On top of each electric outboard's leg sits a head in which the power feed meets the leads. Design its main shell; 40 a year.

Datum: the leg's top, on its axis. The leg is 39.9 mm in diameter with a 32 mm bore, through which the leads rise. Two M6 screws enter it from the sides, 15 mm down, each with a steel spacer 10 mm in diameter and 6 long. A gear hub ends 44 mm below the datum. A terminal block, 90 × 44 and 44 high, takes two M6 screws 60 mm apart. The 22 mm feed comes from ahead through an M32 gland.

A separate cap closes the rear, 40 mm behind the axis, with a 4.8 mm tapping screw from each side.

The head turns 30° each way and tilts 45° forward, about a pivot 130 mm ahead and 95 below. Two frame rails end 212 mm ahead, with the 8 mm plate on their ends, their tops 84 below and inner faces 127 to each side; shell and feed must clear them. Spray, sun, handling.

Sockets, bosses and a slanted gland seat in one shell, 40 times a year: that is a part to print in PA12 powder, then paint white against the sun.

The shell is 144 mm wide with 6 mm sides, open to the rear for the cap. Its floor lies 40 mm below the leg's top, 4 mm clear of the gear. A 40.2 mm socket drops over the leg and stops on a shoulder with a 30 mm hole for the leads. The cross holes are 10.2 mm, so the screws clamp the steel spacers and not nylon. Holes of 22 mm in the sides let a socket spanner in. Left open, they let spray reach the live terminals and gather round them in the nose when the head tilts. So each takes a 22 mm rubber plug, pushed in once the screws are tight, and a 6 mm drain runs through the floor, 190 mm ahead of the axis.

The gland sits on a 62 mm boss with an 11 mm wall and points 35° upward, to lift the stiff feed over the rails when the head is tilted. A rise of 20° is too little: tilted 45°, the gland then points 25° down, and with the head turned 25° as well, a feed bent to a radius of 110 mm runs about 4 mm into a rail's inner top edge. At 35° the feed crosses the rail about 10 mm above it. The recess for the gland's nut ends 57 mm behind the seat, so that its whole width opens into the room. The nose is rounded to 40 mm in plan, so that it swings between the rails with about 3 mm to spare: its corners reach 217.9 mm from the leg's axis, and at full tilt the corner of the plate on the rails stands 220.5 to 221.1 mm from it, square or rounded. Rounded to 28 mm, they reach 220.1 mm and leave 1 mm at most, and a welded frame is not true to that. The front corners of the room inside are rounded to 20 mm, which keeps the wall at 6 mm.

CAD program (build123d, mm):

```python
"""Head cowl. x runs to port, y aft, z up; the datum, the leg's top on its axis, lies at z = 705."""

import math
from build123d import *

UP = (0, 0, 1)
PORT = (1, 0, 0)
SIDES = (-1, 1)  # starboard, port
CUT, KEEP = Mode.SUBTRACT, Mode.INTERSECT
UNIT_SCREW = 30  # half the pitch of the two screws under a bought box
LEG_GROUND = 39.9
LEG_TOP = 705
HEAD_Z = 665
HEAD_PIN_Z = 690
HEAD_HALF = 72
HEAD_JOINT = 40
HEAD_BOSS = 26
HEAD_FRONT, TERMINAL_Y, FEED_WALL = -215, -120, 11
FEED_AT, FEED_RISE = (-222, HEAD_Z + 68), 35  # the gland's place and its rise in degrees, so that the feed clears the rails with the outboard tilted and steered
HEAD_SPACER = (10, 6.4, 6)  # the head's bolts clamp it to the leg, and not the nylon
SKETCH_PLANE = {"X": Plane.YZ, "Y": Plane.XZ, "Z": Plane.XY}  # sketches are drawn in (y, z), (x, z) and (x, y)


def sin(degrees):
    return math.sin(math.radians(degrees))


def cos(degrees):
    return math.cos(math.radians(degrees))


def tan(degrees):
    return math.tan(math.radians(degrees))


def at(origin, z=UP, x=None):
    return Location(Plane(origin=origin, x_dir=x, z_dir=z))


def filleted(points, radii, closed):
    """The lines and tangent arcs through points."""
    corners = []
    for k, (p, r) in enumerate(zip(points, radii)):
        if not r or not closed and k in (0, len(points) - 1):
            corners.append((p, None, p))
            continue
        back, on = (points[k - 1] - p).normalized(), (points[(k + 1) % len(points)] - p).normalized()
        half = back.get_angle(on) / 2
        corners.append((p + back * (r / tan(half)), p + (back + on).normalized() * (r / sin(half) - r), p + on * (r / tan(half))))
    edges = []
    for k, (start, middle, end) in enumerate(corners):
        following = corners[(k + 1) % len(corners)][0]
        if middle is not None:
            edges.append(Edge.make_three_point_arc(start, middle, end))
        if (closed or k < len(corners) - 1) and (following - end).length > 1e-5:
            edges.append(Edge.make_line(end, following))
    return Wire(edges)


def outline(corners):
    """A sketch from corners (u, v) or (u, v, radius)."""
    return Face(filleted([Vector(c[0], c[1]) for c in corners], [c[2] if len(c) > 2 else 0 for c in corners], True))


def rectangle(u0, u1, v0, v1, r=0):
    return [(u0, v0, r), (u1, v0, r), (u1, v1, r), (u0, v1, r)]


def disc(d, centre=(0, 0)):
    return Face(Wire.make_circle(d / 2, Plane((*centre, 0))))


def pad(sketch, axis, start, end, mode=Mode.ADD):
    """Extrudes a sketch, a list of sketches or a list of corners along an axis, from one coordinate to another."""
    faces = [sketch] if isinstance(sketch, Face) else sketch if isinstance(sketch[0], Face) else [outline(sketch)]
    way = Vector(*(float(axis == a) for a in "XYZ"))
    return extrude([Pos(way * start) * SKETCH_PLANE[axis].location * f for f in faces], amount=end - start, dir=way, mode=mode)


def block(x0, x1, y0, y1, z0, z1, r=0, mode=Mode.ADD):
    return pad(rectangle(x0, x1, y0, y1, r), "Z", z0, z1, mode)


def bosses(d, axis, centres, start, end, mode=Mode.ADD):
    return pad([disc(d, c) for c in centres], axis, start, end, mode)


def boss(d, axis, start, end, centre=(0, 0), mode=Mode.ADD):
    return bosses(d, axis, [centre], start, end, mode)


def holes(d, axis, centres, start, end):
    return bosses(d, axis, centres, start, end, CUT)


def peg(d, start, end, mode=Mode.ADD):
    """A cylinder between two points."""
    way = Vector(end) - Vector(start)
    return extrude(at(start, way) * disc(d), amount=way.length, dir=way.normalized(), mode=mode)


UNIT_HOLES = [(s * UNIT_SCREW, 0) for s in SIDES]
FEED_SEAT = at((0, *FEED_AT), (0, -cos(FEED_RISE), sin(FEED_RISE)), PORT)


def on_feed(out):
    """A point on the gland's axis, so far out from its seat."""
    return (FEED_SEAT * Pos(0, 0, out)).position


with BuildPart() as cowl:
    pad([(HEAD_FRONT, HEAD_Z, 8), (HEAD_JOINT, HEAD_Z), (HEAD_JOINT, HEAD_Z + 112), (-205, HEAD_Z + 108, 20)], "X", -HEAD_HALF, HEAD_HALF)
    chamfer(cowl.edges().filter_by_position(Axis.Y, -220, HEAD_JOINT - 1).filter_by(lambda e: abs(e.center().X) > HEAD_HALF - 1), 5)
    block(-HEAD_HALF, HEAD_HALF, HEAD_FRONT, -HEAD_FRONT, HEAD_Z, HEAD_Z + 120, r=40, mode=KEEP)  # its nose swings between the rails
    peg(62, on_feed(0), on_feed(-40))
    block(6 - HEAD_HALF, HEAD_HALF - 6, -195, HEAD_JOINT + 30, HEAD_Z + 5, HEAD_Z + 101, r=20, mode=CUT)  # only its front corners are rounded, as it runs out through the open rear
    block(-HEAD_BOSS, HEAD_BOSS, -30, 30, HEAD_Z, LEG_TOP + 4, r=8)
    boss(LEG_GROUND + 0.3, "Z", HEAD_Z, LEG_TOP, mode=CUT)
    boss(30, "Z", HEAD_Z, LEG_TOP + 4, mode=CUT)
    holes(HEAD_SPACER[0] + 0.2, "X", [(0, HEAD_PIN_Z)], -30, 30)
    for s in SIDES:
        holes(22, "X", [(0, HEAD_PIN_Z)], s * 30, s * HEAD_HALF)  # for the socket spanner, then shut with a rubber plug
        boss(12, "X", s * (HEAD_HALF - 13), s * (HEAD_HALF - 5), (HEAD_JOINT - 10, HEAD_Z + 70))
        holes(4, "X", [(HEAD_JOINT - 10, HEAD_Z + 70)], s * 55, s * HEAD_HALF)
    holes(6.6, "Z", [(x, TERMINAL_Y) for x, _ in UNIT_HOLES], HEAD_Z, HEAD_Z + 5)
    holes(6, "Z", [(0, -190)], HEAD_Z, HEAD_Z + 5)  # drains the nose when the head is tilted
    peg(32.5, on_feed(0), on_feed(-FEED_WALL), CUT)
    peg(56, on_feed(-FEED_WALL), on_feed(-57), CUT)  # for the gland's nut
    block(-36, 36, HEAD_JOINT - 50, HEAD_JOINT - 36, HEAD_Z + 106, HEAD_Z + 115, r=5, mode=CUT)  # finger slot

result = cowl.part
```
